Buffer, water and waste each enter or leave a benchtop instrument through a connector in its side wall, where users push on soft tube of 5 mm bore with up to 22 N and pull it off again. The wall is 3 mm thick and has 8.6 mm square holes with 1.5 mm corner radii, set on their corners and 22 mm apart; inside, a hose of 4 mm bore goes on. Each connector passes up to 600 mL/min of salty buffer or water, at up to 1 bar on the waste side, and with three in an instrument we need 6,000 a year.

This is a union through a thin wall, with a barb at each end. I mould it in PP, which stands the buffer; the mould parts along the axis, so that barbs and thread form in its halves without unscrewing.

The outer barb has a 6.2 mm crest and the inner one 5.0 mm, so each stretches its tube by about a quarter. A 12 mm hexagon covers the hole from outside, and an M8 x 1 thread takes a nut inside. The 8.2 mm square neck keeps the port from turning while the nut is tightened or a tube is twisted off. It is 2.5 mm deep, less than the wall, so the nut clamps the wall and not the neck. Standing on its corner, the square also leaves the mould freely.

The bore is 2.5 mm in the middle and widens toward both ends for the core pins. At 10 mL/s the flow there is 10000 / 4.9 = 2000 mm/s, or 2 m/s.

The part in build123d (millimetres):

```python
"""Buffer port. Bulkhead union with an M8 x 1 thread; its outer barb takes tube of 5 mm bore."""

from math import copysign
from build123d import *

WALL = 3
PORT_OUT = 9
PORT_IN = 9
PORT_SQUARE = 8.2
BARB_L = 11
NECK_R = 2.1
BORE = 2.5
CUT = Mode.SUBTRACT


def both(points):
    """The right half of an outline with its mirror image."""
    return points + [(-p[0], *p[1:]) for p in reversed(points) if p[0]]


def outline(points, radius=0, grow=0):
    """A polygon with round corners, grown all round; a third number is that corner's own radius."""
    corners = [Vector(p[:2]) for p in points]
    ways = [(b - a).normalized() for a, b in zip(corners, corners[1:] + corners)]
    grow *= copysign(1, sum(a.cross(b).Z for a, b in zip(corners, corners[1:] + corners)))
    turns = list(zip(ways[-1:] + ways, ways))
    corners = [c + (a + b).cross(Vector(0, 0, grow)) / (1 + a.dot(b)) for c, (a, b) in zip(corners, turns)]
    with BuildSketch() as s:
        Polygon(*corners, align=None)
        for p, corner, (a, b) in zip(points, corners, turns):
            if r := (*p, radius)[2]:
                fillet(s.vertices().sort_by_distance(corner)[0], r + grow * copysign(1, a.cross(b).Z))
    return s.sketch


def rect(x0, x1, y0, y1, radius=0):
    return outline([(x0, y0), (x1, y0), (x1, y1), (x0, y1)], radius)


def pad(width, height, radius=0, at=(0, 0)):
    return rect(at[0] - width / 2, at[0] + width / 2, at[1] - height / 2, at[1] + height / 2, radius)


def prism(sketch, start, end, plane=Plane.XY, taper=0):
    with BuildPart() as p:
        with BuildSketch(plane.offset(start)):
            add(sketch)
        extrude(amount=end - start, taper=taper)
    return p.part


def dots(points, d):
    with BuildSketch() as s:
        with Locations(*points):
            Circle(d / 2)
    return s.sketch


def pegs(points, d, start, end, plane=Plane.XY, taper=0):
    """Round bosses or holes, d across at their start."""
    return prism(dots(points, d), start, end, plane, taper)


def turned(points):
    with BuildPart() as p:
        with BuildSketch(Plane.XZ):
            add(outline(points))
        revolve()
    return p.part


def port_square(play=0):
    """The neck that keeps a port from turning in the shell"""
    return Rot(Z=45) * pad(PORT_SQUARE + play, PORT_SQUARE + play, 1.5)


def barb(start, way=1, neck=NECK_R):
    """Outline of a barb from its root to its tip; inside the housing, for tube of 4 mm bore."""
    crest = BARB_L - 5
    return [(r, start + way * z) for r, z in ((neck, 0), (neck, crest), (neck + 0.4, crest), (neck - 0.2, BARB_L), (BORE / 2, BARB_L))]


def port_pin(way):
    return pegs([(0, 0)], BORE, 0, way * (PORT_IN + BARB_L + 30), taper=-0.5)


with BuildPart() as p:
    with BuildSketch():
        RegularPolygon(6, 6, major_radius=False)
    extrude(amount=3)
    add(prism(outline(both([(0, 0), (7, 0.07), (7, 2.8), (0, 3)])), -8, 8, Plane.YZ), mode=Mode.INTERSECT)
    add(turned([*barb(PORT_OUT, neck=2.7)[::-1], (3.5, PORT_OUT), (3.5, 1), (4, 1), (4, -PORT_IN), *barb(-PORT_IN, -1)]))
    add(prism(port_square(), 0.5 - WALL, 1))
    add([port_pin(1), port_pin(-1)], mode=CUT)

result = p.part
```
